Hoses and motor cables run along the top of a coal cutter's boom. This part is the flat deck of the cover over them. Measure from the middle of the boom's front top edge, y toward the rear.

- It rests on two steel rails, 40 mm wide, centred 140 mm either side of the middle, from y = 400 to 2,310.
- Each rail has seven M12 threads, from y = 450 at 300 mm pitch.
- A folded side wing is welded along each long edge. The wings start at y = 70, 180 mm from the middle, run back 2,240 mm and spread 2.2° each. A nose plate is welded underneath at y = 78 to 84.
- A man may stand on it: 1 kN between the rails. Small coal falls on it, and it is always wet.
- It comes off for hose work with a hand hoist.
- Ten a year.

The deck only bridges two rails, so a flat plate does the job, and the wings welded to its edges stiffen it lengthwise. I cut it from 6 mm S355, which welds readily to the wings, and paint it. Plain paint under water and small coal gives a man's boots no grip, so the top coat is non-slip paint with grit in it, put on after the welding.

The clear span between the rails is 280 − 40 = 240 mm. With 1 kN in the middle, carried by a strip 300 mm long, the moment is 60 Nm and the stress 60,000 / (300 × 6² / 6) = 33 MPa. The plate weighs about 47 kg, light work for a hand hoist even with the wings on. But the screw holes all lie over the rails and give the hoist nothing to hook into, so I have four lifting rings welded on top, at y = 600 and 1,800, 140 mm either side of the middle. That is midway between screws, 150 mm from each. The whole cover weighs about 130 kg and each ring is for 1 t, so any one of them could carry it. They are of the kind that folds flat, to keep clear of a man's boots.

The outline follows the wings: 360 mm wide in front and 532 mm at the rear, over 2,238 mm. Fourteen 13.5 mm holes take the M12 screws. The 1.5 mm of clearance lets a welded cover find threads spread over 1.8 m. All of it comes off the cutting table in one go, with no folding or machining.

CAD program (FreeCAD, mm):

```python
"""Boom hood."""

from math import cos, radians, sin

import FreeCAD as App
import Part
from FreeCAD import Vector


def polar(r, angle, centre=(0, 0)):
    return centre[0] + r * cos(radians(angle)), centre[1] + r * sin(radians(angle))


def grid(xs, ys):
    return [(x, y) for x in xs for y in ys]


def both(*values):
    return sorted({s * v for v in values for s in (-1, 1)})


def twin(half):
    """An outline and its mirror image in the Y axis."""
    return [*half, *((-x, y) for x, y in half[::-1] if x)]


HOOD_Y = (70, 2310)
HOOD_RAIL_X = 140
HOOD_X, HOOD_FLARE = 180, 2.2  # half the width of the deck at its front edge, and the angle by which the two wings spread toward the rear
HOOD_BOLTS = grid(both(HOOD_RAIL_X), range(450, 2300, 300))


def plate(t, corners):
    points = [Vector(x, y, 0) for x, y in corners]
    return Part.Face(Part.makePolygon(points + points[:1])).extrude(Vector(0, 0, t))


def holes(piece, d, places):
    box = piece.BoundBox
    return piece.cut([Part.makeCylinder(d / 2, box.ZLength + 2, Vector(x, y, box.ZMin - 1)) for x, y in places])


def make_boom_hood():
    piece = plate(6, twin([(HOOD_X, HOOD_Y[0]), polar(HOOD_Y[1] - HOOD_Y[0], 90 - HOOD_FLARE, (HOOD_X, HOOD_Y[0]))]))
    piece = holes(piece, 13.5, HOOD_BOLTS)
    # Four lifting rings for 1 t are welded on top, at x = -140 and 140, y = 600 and 1800; the top coat is non-slip paint
    return piece


result = make_boom_hood()
Part.show(result)
```
